The forearm of a palletizing robot turns on the elbow, carries the wrist in front, and is driven by a rod at its tail. Datum: elbow axis and mid-plane; x forward, sizes in mm.

- Elbow, x = 0: two taper bearing cups Ø110, backs at ±52 from the mid-plane, with seals outside them. The fork around it is 184 wide inside.
- Wrist pivot, x = 1,350: two cups Ø68, backs at ±42, with seals. The wrist's ears are 152 apart.
- Drive rod, x = −500: head 64 wide and Ø106, on a Ø50 pin; the bearing stack between the arm's faces is 72 long.
- A cable bundle 18 thick runs from elbow to wrist and must be reachable by hand.
- Peak moment at the elbow: 12 kN m, falling to nothing at the wrist.
- Needed: 800 a year. The shop's boring bar reaches 150.

A closed box gives the most stiffness for its weight, and the cables want a hollow arm anyway. I cast it on its side in ductile iron, with 10 mm walls. It is 144 mm wide and tapers in height from about 230 mm at the elbow to 110 at the wrist, as the moment does.

Two slots through each side wall, 232 × 60 mm, let a hand reach the cables and carry the core in the mould. Their centres lie within about 35 mm of mid-height, where bending is small; at the peak, the walls above and below see about 35 MPa.

Round the elbow a keel widens the arm to 166 mm, and to 170 at the bearing bosses, which leaves 7 mm a side in the fork. At the tail it opens into two ears for the rod.

The elbow's outer faces are 170 mm apart, beyond the boring bar. So its cup seats are bored small from each side, then ground in one holding to lie on one axis. The wrist's are finished the same way.

The part in CadQuery (millimetres):

```python
"""Upper arm."""

import math
import cadquery as cq

UPPER_L = 1350
CRANK_L = 500
DRAFT, STOCK, LEAD = 2, 4, 1  # mould draft, machining stock, lead-in chamfer
BREAK, RUN_OUT = 0.5, 0.3  # chamfer on a cut edge that a hand meets; the cutter passes so far below it
SNUG = 0.025  # interference of a bearing ring: N7 in a housing, m5 on a shaft
PITCH = {5: 0.8, 6: 1, 12: 1.75}
CLEAR = {6: 6.6, 8: 9}
POINT = math.tan(math.radians(31)) / 2  # length of a drill's point, in diameters
UPPER_WALL = 10
KEEL_Y = 85
BEAM_Y = 72
TAIL_IN, TAIL_OUT, TAIL_R, TAIL_PIN, TAIL_LOCK_R = 36, 72, 62, 50, 33
ELBOW_SHOULDER = 52
WRIST_SHOULDER = 42
UPPER_CLAMPS = [(360, 188, -5), (1140, 52, -12)]
CLAMP_PITCH = 40
UPPER_ROWS = [(-335, 80, 150, BEAM_Y, 24, 3), (-270, 80, 218, BEAM_Y, 24, 3), (-200, 80, 291, BEAM_Y, 24, 3), (-125, 80, 319, BEAM_Y, 24, 3), (0, 80, 310, BEAM_Y, 24, 3),
              (200, 75, 288, BEAM_Y, 24, 3), (400, 88, 263, BEAM_Y, 24, 3), (600, 66, 233, BEAM_Y, 24, 3), (800, 39, 196, BEAM_Y, 24, 3), (1000, 4, 151, BEAM_Y, 24, 3),
              (1200, -34, 100, BEAM_Y, 24, 3), (1350, -55, 56, BEAM_Y, 24, 3)]
GAUGE_SEAT, GAUGE_SCREWS = (-416, 0, 134), [(0, -13), (0, 13)]  # on the tail, for a spirit level
UPPER_SLOTS, SLOT_SIZE = [(85, 224, -4), (532, 170, -8)], (232, 60)
UP = cq.Vector(0, 0, 1)
LEFT = cq.Vector(0, 1, 0)
RIGHT = cq.Vector(0, -1, 0)
AHEAD = cq.Vector(1, 0, 0)


def polar(r, angle):
    return r * math.cos(math.radians(angle)), r * math.sin(math.radians(angle))


def belt(circles, less=0):
    """The line that runs anticlockwise round circles (x, y, r); a negative r is a hollow."""
    if len(circles) == 1:
        x, y, r = circles[0]
        return cq.Wire.makeCircle(r - less, cq.Vector(x, y, 0), UP)
    spans = []
    for (x0, y0, r0), (x1, y1, r1) in zip(circles, circles[1:] + circles[:1]):
        out = cq.Vector(*polar(1, math.degrees(math.atan2(y1 - y0, x1 - x0) - math.acos((r0 - r1) / math.hypot(x1 - x0, y1 - y0)))))
        spans.append((cq.Vector(x0, y0) + out * (r0 - less), cq.Vector(x1, y1) + out * (r1 - less)))
    edges = []
    for (a, b), (c, _) in zip(spans, spans[1:] + spans[:1]):
        edges += [cq.Edge.makeLine(a, b), cq.Edge.makeTangentArc(b, b - a, c)]
    return cq.Wire.assembleEdges(edges)


def oblong(x0, x1, y0, y1, r):
    return [(x0 + r, y0 + r, r), (x1 - r, y0 + r, r), (x1 - r, y1 - r, r), (x0 + r, y1 - r, r)]


def oval(x, y, length, width, angle=0):
    dx, dy = polar((length - width) / 2, angle)
    return [(x - dx, y - dy, width / 2), (x + dx, y + dy, width / 2)]


def slab(circles, y0, y1, edge=0, foot=0, draft=DRAFT):
    """A side outline (x, z) drawn with draft from y0 to y1, its edges rounded by foot and by edge."""
    plate = cq.Workplane(obj=cq.Face.makeFromWires(belt(circles))).extrude(abs(y1 - y0), taper=draft)
    if edge:
        plate = plate.edges(">Z").fillet(edge)
    if foot:
        plate = plate.edges("<Z").fillet(foot)
    plate = plate.rotate((0, 0, 0), (1, 0, 0), 90)
    return (plate if y1 < y0 else plate.mirror("XZ")).translate((0, y0, 0))


def twin(circles, half, edge=0):
    """A side outline drawn both ways from the parting at y = 0."""
    return slab(circles, 0, half, edge).union(slab(circles, 0, -half, edge))


def plug(x, d):
    return cq.Workplane("XZ", origin=(x, 95, 0)).circle(d / 2).extrude(190)


def smooth(rows, count):
    """Rows at even steps, on curves through the given rows that never overshoot them."""
    rates = [[(v - u) / (b[0] - a[0]) for u, v in zip(a, b)] for a, b in zip(rows, rows[1:])]
    slopes = [rates[0], *([2 * p * q / (p + q) if p * q > 0 else 0 for p, q in zip(a, b)] for a, b in zip(rates, rates[1:])), rates[-1]]
    for i in range(count):
        s = rows[0][0] + (rows[-1][0] - rows[0][0]) * i / (count - 1)
        k = min(sum(r[0] <= s for r in rows), len(rows) - 1) - 1
        h = rows[k + 1][0] - rows[k][0]
        t = (s - rows[k][0]) / h
        yield [(1 + 2 * t) * (1 - t) ** 2 * a + t * (1 - t) ** 2 * h * p + t * t * (3 - 2 * t) * b + t * t * (t - 1) * h * q for a, b, p, q in zip(rows[k], rows[k + 1], slopes[k], slopes[k + 1])]


def beam(rows, count, wall=0, first=0):
    """A box beam lofted through rows; both broad faces rise to the parting at y = 0. With wall: the room inside."""
    wires = []
    for s, low, high, half, r, crown in list(smooth(rows, count))[first:]:
        rise = half * 0.04
        corners = [(low + r, 0, r), (low + r + rise, r - half, r), (high - r - crown, r - half, r), (high - r, 0, r), (high - r - crown, half - r, r), (low + r + rise, half - r, r)]
        wires.append(belt(corners, wall).moved(cq.Location(cq.Plane(AHEAD * s, UP, AHEAD))))
    return cq.Workplane(obj=cq.Solid.makeLoft(wires))


def spun(at, way, corners, turn=0):
    """A section of corners (r, z), revolved about z; its origin lies at `at`, and z points along `way`."""
    body = cq.Workplane("XZ").polyline(corners).close().revolve(360, (0, 0, 0), (0, 1, 0))
    return body.rotate((0, 0, 0), (0, 0, 1), turn).val().moved(cq.Location(cq.Plane(at, AHEAD, way)))


# Machined features: the mouth lies at `at`, and the tool comes from `way`.
def face(at, way, d, high=STOCK + 1):
    return spun(at, way, [(0, high), (0, 0), (d / 2, 0), (d / 2, high)])


def back_face(at, way, d):
    return spun(at, way, [(0, 0), (0, -STOCK), (d / 2, -STOCK), (d / 2, 0)])


def bore(at, way, d, depth):
    """An H7 seat with a lead-in chamfer."""
    r = d / 2
    return spun(at, way, [(0, 0), (0, -depth), (r, -depth), (r, -LEAD), (r + LEAD, 0)])


def broken_rim(at, way, d, chamfer=BREAK):
    """A chamfer round a boss."""
    tip, deep = d / 2 + RUN_OUT, chamfer + RUN_OUT
    wide = deep + RUN_OUT
    return spun(at, way, [(tip - wide, RUN_OUT), (tip, -deep), (tip + wide, RUN_OUT)], turn=45)


def broken_lip(at, way, d):
    """A chamfer in the mouth of a round recess."""
    tip, deep = d / 2 - RUN_OUT, BREAK + RUN_OUT
    wide = deep + RUN_OUT
    return spun(at, way, [(tip - wide, RUN_OUT), (tip, -deep), (tip + wide, RUN_OUT)], turn=45)


def drafted(r, height):
    """The diameter of a cast boss at that height."""
    return round(2 * (r - height * math.tan(math.radians(DRAFT))), 1)


def hole(at, way, d, depth):
    return spun(at, way, [(0, 1), (0, -depth - POINT * d), (d / 2, -depth), (d / 2, 1)])


def tap(at, way, d, depth, void=0):
    """A thread with its core drilled deeper; void is the diameter of a countersink."""
    r = d / 2
    core, deep = round(d - PITCH[d], 1), depth + 3 * PITCH[d]
    entry = [(r, r - void / 2), (void / 2 + 1, 1)] if void else [(r, 1)]
    return spun(at, way, [(0, 1), (0, -deep - POINT * core), (core / 2, -deep), (core / 2, -depth), (r, -depth), *entry])


def open_tap(at, way, d, depth):
    """A thread that is left open for the user; its mouth is countersunk."""
    return tap(at, way, d, depth, d + 2 * LEAD)


SIDES = (RIGHT, LEFT)


def tail_fork(outline):
    """The slot for the drive rod's head, with a pad round the pin on each side whose slope leads the rod in."""
    fork = slab(outline, -TAIL_IN - 4, TAIL_IN + 4, edge=5, foot=5, draft=0)
    for s in (1, -1):
        fork = fork.cut(slab([(-CRANK_L, 0, 44)], s * (TAIL_IN + 10), s * (TAIL_IN - 3), draft=45))
    return fork


KEEL = [(-CRANK_L, 0, TAIL_R + 2), (-378, -55, -63), (-130, -42, -50), (0, 0, 80), (190, -72, -120), (255, 98, 27), (-318, 122, 40)]
KEEL_END = (-370, 52, 28)  # the rear end of the keel's core
UPPER_TAPS = [(-325, 132, KEEL_Y - 2), (-125, 126, KEEL_Y - 2), (712, 168, BEAM_Y), (702, 110, BEAM_Y), (1202, 66, BEAM_Y), (1192, 10, BEAM_Y)]  # for the user's equipment
TAP_BOSS, ELBOW_BOSS_R, WRIST_BOSS_R, TAIL_RECESS = 2, 69, 60, 84
ELBOW_BORE = 96  # milled through between the cups, 1 clear all round of the Ø94 spacer between the bearings' inner rings
ELBOW_CORE = ELBOW_BORE - 2 * STOCK


def upper_arm_skin():
    skin = (
        beam(UPPER_ROWS, 40)
        .union(twin(KEEL, KEEL_Y - 2, edge=9))
        .union(twin([(0, 0, ELBOW_BOSS_R)], KEEL_Y + STOCK))
        .union(twin([(UPPER_L, 0, WRIST_BOSS_R)], BEAM_Y + STOCK))
        .union(slab(oval(UPPER_L - 52, 20, 84, 56, -18), 8 - BEAM_Y, -BEAM_Y - TAP_BOSS, edge=1, draft=15))  # pad beside the wrist's hub
        .union(twin(oblong(-29, 40, -45, 0, 4), 25, edge=3).translate(GAUGE_SEAT))
    )
    for x, z, y in UPPER_TAPS:
        skin = skin.union(slab([(x, z, 19)], y - 8, y + TAP_BOSS, edge=1, draft=15))
    return skin


def upper_arm_rooms():
    hollow = beam(UPPER_ROWS, 40, UPPER_WALL, first=1)
    for s in (1, -1):
        hollow = hollow.cut(slab([(UPPER_L, 0, 64)], s * 100, s * (WRIST_SHOULDER - 6), edge=4, draft=0))
    keel = slab([KEEL_END, (-125, 42, 22), (0, 0, -74), (105, -20, 25), (250, 30, 25), (250, 120, 25), (-270, 120, 25)], -54, 54, edge=10, foot=10, draft=0)
    tip = slab(oblong(UPPER_L - 135, UPPER_L + 90, -110, 130, 20), -WRIST_SHOULDER + 8, WRIST_SHOULDER - 8, edge=16, foot=16, draft=0)
    slots = [slab(oval(x, z, *SLOT_SIZE, angle), -95, 95, draft=0) for x, z, angle in UPPER_SLOTS]
    tail = tail_fork([(-CRANK_L - 5, 0, 78), (-358, -18, 28), (*KEEL_END[:2], -KEEL_END[2] - UPPER_WALL)])  # it clears the drive rod right up to the end stops, with their buffers squeezed
    return [hollow, keel, tip, *slots, plug(0, ELBOW_CORE), plug(UPPER_L, 58), tail]


pin = cq.Vector(-CRANK_L, 0, 0)
wrist = cq.Vector(UPPER_L, 0, 0)
faces, seats, holes, rims = [], [], [], []
for way in SIDES:
    faces += [
        face(way * KEEL_Y, way, 140),
        face(way * -1, way, ELBOW_BORE, high=ELBOW_SHOULDER + 1),
        face(wrist + way * (BEAM_Y + 1), way, 122),
        face(pin + way * TAIL_OUT, way, TAIL_RECESS, high=KEEL_Y - TAIL_OUT + STOCK),
        back_face(pin + way * TAIL_IN, way, 70),
    ]
    seats += [
        bore(way * KEEL_Y, way, 110 - SNUG, KEEL_Y - ELBOW_SHOULDER),
        bore(wrist + way * (BEAM_Y + 1), way, 68 - SNUG, BEAM_Y + 1 - WRIST_SHOULDER),
        bore(wrist + way * WRIST_SHOULDER, way, 62, 9),
        bore(pin + way * TAIL_OUT, way, TAIL_PIN, TAIL_OUT - TAIL_IN + 5),
    ]
    rims += [
        broken_lip(pin + way * (KEEL_Y - 2), way, TAIL_RECESS),
        broken_rim(way * KEEL_Y, way, drafted(ELBOW_BOSS_R, KEEL_Y), chamfer=LEAD),
        broken_rim(wrist + way * (BEAM_Y + 1), way, drafted(WRIST_BOSS_R, BEAM_Y + 1)),
    ]

holes.append(tap(pin + cq.Vector(TAIL_LOCK_R, -TAIL_OUT, 0), RIGHT, 6, 14))
for x, z, heading in UPPER_CLAMPS:
    for s in (1, -1):
        dx, dz = polar(s * CLAMP_PITCH / 2, heading + 90)
        holes += [hole(cq.Vector(x + dx, way.y * BEAM_Y, z + dz), way, d, UPPER_WALL + 2) for way, d in ((LEFT, CLEAR[6]), (RIGHT, CLEAR[8]))]
holes += [open_tap(cq.Vector(x, y + TAP_BOSS, z), LEFT, 12, 18) for x, z, y in UPPER_TAPS]
holes += [tap(cq.Vector(*GAUGE_SEAT) + cq.Vector(*p), UP, 5, 12) for p in GAUGE_SCREWS]

arm = upper_arm_skin()
for room in upper_arm_rooms():
    arm = arm.cut(room)
for tools in (faces, seats, holes, rims):
    arm = arm.cut(cq.Workplane().newObject(tools))

result = arm
```
